- Task: close the open seat of a track roller's axle and clamp the axle there. One goes on each end.
- The seat is a slot 30.4 mm wide with a round root, in a 10 mm frame plate. The 30 mm axle ends 2 mm below the plate's outer face.
- The axle has an M12 thread, 24 mm deep, on its centre line. The bolt is 30 mm long, with an 18 mm hexagon head, tightened to about 20 kN.
- The wheel load goes straight from axle to seat, not through this part.
- At the tightest place, the side of a 20 mm post is 27 mm from the axle's centre. The post is welded to the plate's outer face.
- Mud and water.
- 1440 a year.

The cap has to bridge a 30.4 mm slot and stay within 27 mm of the centre. A plain disc of 48 mm diameter laps the slot by 8.8 mm on each side and leaves 3 mm to the post. A fillet weld of 4 or 5 mm round the post's foot would more than fill that gap and hold the disc off the plate, so the weld must leave out the quarter of the post that faces the axle. Being round, it has no wrong way to go on.

Thickness comes from bending. Each half of the slot's edge takes 10 kN, about 10.2 mm from where the bolt head presses. That is 102 N m across the disc's middle, where the 13.5 mm hole leaves 34.5 mm of width. At 10 mm thick the stress is about 180 MPa, half the yield of S355.

The bolt then has 30 − 10 − 2 = 18 mm in the axle's thread. The disc is laser cut, tumbled and painted, with no machining.

CAD program (CadQuery, mm):

```python
"""Axle cap."""

import cadquery as cq

PLATE_T = 10
CAP_D = 48
CLEAR = {3: 3.4, 4: 4.5, 5: 5.5, 6: 6.6, 8: 9, 10: 11, 12: 13.5, 16: 17.5, 20: 22}

result = (
    cq.Workplane("XY")
    .circle(CAP_D / 2)
    .circle(CLEAR[12] / 2)
    .extrude(PLATE_T)
)
```
